This is the core of a driven wheel for an 8.6 kg indoor robot. A soft tyre, 72 mm across and 21 mm wide, is formed directly onto it.

Datum: the wheel's inboard face on the axle's axis, z outward. The axle is 6 mm in diameter, with a flat 2.2 mm from its axis between z = 4 and its end at z = 16.5. The step where the flat begins locates the wheel. The end has an M3 thread for a screw with a 9 mm washer. A fixed wall stands outboard at z = 23.4.

A gear case reaches into the wheel from inboard: keep the space out to radius 28 free up to z = 3.3.

The drive gives up to 1 N m in both directions. At worst the whole robot, 84 N, comes down on one wheel. We make 6,000 wheels a year.

The inboard side has to stay open for the gear case, so the hub is a cup: a rim, a 2.5 mm web at the outer face and a boss that starts at z = 4. Six ribs, 1.8 mm thick, tie the rim to the web's sunk centre, which carries the boss, and end at z = 9, clear of the case.

It is moulded in PA6-GF30, stiff enough for the rim and able to stand the heat of moulding the tyre over it. The rim's radius is 31 mm, which leaves 5 mm for the tyre. It is crowned by 0.12 mm, and the mould parts at that crown. The web has twelve 6.5 mm holes.

The bore fits the axle's flat with 0.05 mm of play, and runs straight through a steel insert. The washer's seat lies at z = 16.8, 0.3 mm past the axle's end, so the screw clamps the hub. A bore in the plastic itself, with a tapered lead-in 6 mm long, would be too weak. If the flat took 1 N m alone, its edge would see 3 × 1,000/(6.5 × 2.04²) = 111 MPa. That is as much as the moist plastic bears even once, about 110 MPa, and the clamp can't relieve it enough. Beside the lead-in the plastic would meet only 1.5 mm² of the axle's step, which crushes at 1.5 × 110 = 165 N. With a friction of 0.2, at radii of 2.2 mm under the screw's head, where the washer slips first, and 2.6 mm at the step, that holds 0.2 × 165 × 4.8 = 158 N mm, or 0.16 N m. The other 0.84 N m would still put 93 MPa on the edge, too much for a drive that keeps reversing.

So the insert is knurled and grooved, 9 mm across, and moulded in from z = 4 to z = 16.8. The boss is 14 mm across, which leaves 2.5 mm of plastic round it. A groove round the insert's middle, 2 mm wide and 0.5 mm deep, keeps it from sliding out. The model shows the hub and the insert as one solid, so the knurl and the groove, which lie inside it, aren't drawn. The flat bears over 12.5 mm, at 3 × 1,000/(12.5 × 2.04²) = 58 MPa, which is light for steel, and the washer clamps on metal. The joint still needs an endurance test.

The model, in build123d:

```python
"""Wheel hub, and the steel moulded into it."""

from math import cos, radians, sin
from build123d import *

def step(point, length, angle):
    return point[0] + length * cos(radians(angle)), point[1] + length * sin(radians(angle))


DRAFT = 0.6
SKIN = 2.5
R_HUB = 31
WHEEL_W = 21
HUB_HOLES = 12
WHEEL_AT = 21.5
AXLE_D = 6
AXLE_STEPS = (1.7, 6.7, 18.5, 38)
AXLE_FLATS = ((12.7, 3.1), (25.5, 2.2))


def rect(x0, x1, y0, y1, r=0):
    with BuildSketch() as s:
        with Locations(((x0 + x1) / 2, (y0 + y1) / 2)):
            RectangleRounded(abs(x1 - x0), abs(y1 - y0), r) if r else Rectangle(abs(x1 - x0), abs(y1 - y0))
    return s.sketch


def discs(d, points=((0, 0),), bore=0):
    with BuildSketch() as s:
        with Locations(*points):
            Circle(d / 2)
            if bore:
                Circle(bore / 2, mode=Mode.SUBTRACT)
    return s.sketch


def poly(points):
    """A polygon; a third number rounds its corner."""
    corners = [p[:2] for p in points]
    area = sum(a[0] * b[1] - a[1] * b[0] for a, b in zip(corners, corners[1:] + corners[:1]))
    with BuildSketch() as s:
        Polygon(*(corners if area > 0 else corners[::-1]), align=None)
        for x, y, r in (p for p in points if len(p) > 2):
            fillet(s.vertices().sort_by_distance((x, y, 0))[0], r)
    return s.sketch


def dee(d, flat):
    """A round with a flat on its +x side."""
    return discs(d) & rect(-d, flat, -d, d)


def prism(sketch, z0, z1, lean=DRAFT, on=Plane.XY):
    """A sketch drawn at z0 and extruded to z1; its sides lean in toward z1."""
    plane, solids = on.offset(z0), []
    way = plane.z_dir * (1 if z1 > z0 else -1)
    for face in sketch.faces():
        solid = Solid.extrude(plane * face, way * abs(z1 - z0))
        sides = [f for f in solid.faces() if abs(f.normal_at().dot(way)) < 0.5]
        solids.append(solid.draft(sides, Plane(plane.origin, z_dir=way), lean) if lean else solid)
    return Part(solids)


def pad(sketch, z0, z1, lean=DRAFT, on=Plane.XY):
    add(prism(sketch, z0, z1, lean, on))


def pocket(sketch, z0, z1, lean=DRAFT, on=Plane.XY):
    add(prism(sketch, z0, z1, lean, on), mode=Mode.SUBTRACT)


def holes(d, points, z0, z1, on=Plane.XY):
    pocket(discs(d, points), z0, z1, 0, on)


def turned(profile):
    """A profile of (radius, z), revolved about z."""
    with BuildPart() as p:
        revolve(Plane.XZ * (poly(profile) if isinstance(profile, list) else profile), Axis.Z)
    return p.part


with BuildPart() as p:
    nose, seat, w = AXLE_FLATS[1][0] - WHEEL_AT, AXLE_STEPS[3] - WHEEL_AT + 0.3, WHEEL_W
    add(turned([(28.7, 0), (R_HUB, 0), (R_HUB + 0.12, w / 2), (R_HUB, w), (7.2, w), (7, seat), (0, seat), (0, nose), (7, nose), (7.2, seat - 2.4), (9.4, seat - 2.4), (9.5, w - SKIN), (28.5, w - SKIN)]))
    pad(Sketch([(Rot(0, 0, 360 * (k + 0.5) / 6) * rect(9, 29, -0.9, 0.9)).face() for k in range(6)]), w - SKIN, 9)
    holes(6.5, [step((0, 0), 23, 360 * (k + 0.5) / HUB_HOLES) for k in range(HUB_HOLES)], w, w - SKIN)
    pocket(dee(AXLE_D + 0.12, AXLE_FLATS[1][1] + 0.05), nose, seat, 0)  # the boss is steel out to 9 mm across

result = p.part
```
